On this toy a wooden gear spins at the end of a swinging arm, and a pin joins the two. In one position the gear carries part of the car.

Distances run outward from the arm's inner face:
- arm, 0 to 2.5 mm, with a 2.25 mm hole;
- gear, 2.7 to 7.7 mm, with a 2.25 mm bore, turning at up to 117 rpm;
- washer, 7.9 to 10.4 mm;
- push-on plastic collar, 10.4 to 13.6 mm, gripping with a 1.8 mm ring.

Inside the arm, the edge of a fixed plate comes within 3.7 mm of the pin's axis. The far end may reach 25 mm. The gear loads the pin sideways with 3 N at its middle. Children handle it, so no sharp ends. 40,000 a year.

The pin must stop at the arm's inner face and still let a collar go on from outside, so it has a head at one end only. Two blows on 2 mm C10C wire form that head without cutting, which suits 40,000 a year.

The head is 4 mm across and 0.6 mm thick. Its 2 mm radius passes the fixed plate with 1.7 mm to spare. The shank is 2 mm, running free in the 2.25 mm holes and tight in the collar's 1.8 mm ring. At the arm's outer face the load bends it with 3 N × 2.7 mm = 8 N·mm, or 10 MPa, which is little for steel.

A 0.3 mm chamfer brings the tip down to 1.4 mm, so it finds the collar's ring. Tumbling takes off burrs, and 3 µm of nickel keeps rust away. The 20 mm shank stands 6.4 mm past the collar.

The model, in build123d:

```python
"""Gear pin."""

from build123d import *

ROD_D = 2
ROD_CHAMFER = 0.3
PIN_L, PIN_HEAD_D, PIN_HEAD_H, PIN_HEAD_R = 20, 4, 0.6, 0.2

with BuildPart() as pin:
    with BuildSketch():
        Circle(PIN_HEAD_D / 2)
    extrude(amount=-PIN_HEAD_H)
    fillet(pin.edges().sort_by(Axis.Z)[0], PIN_HEAD_R)
    with BuildSketch():
        Circle(ROD_D / 2)
    extrude(amount=PIN_L)
    chamfer(pin.edges().sort_by(Axis.Z)[-1], ROD_CHAMFER)

result = pin.part
```
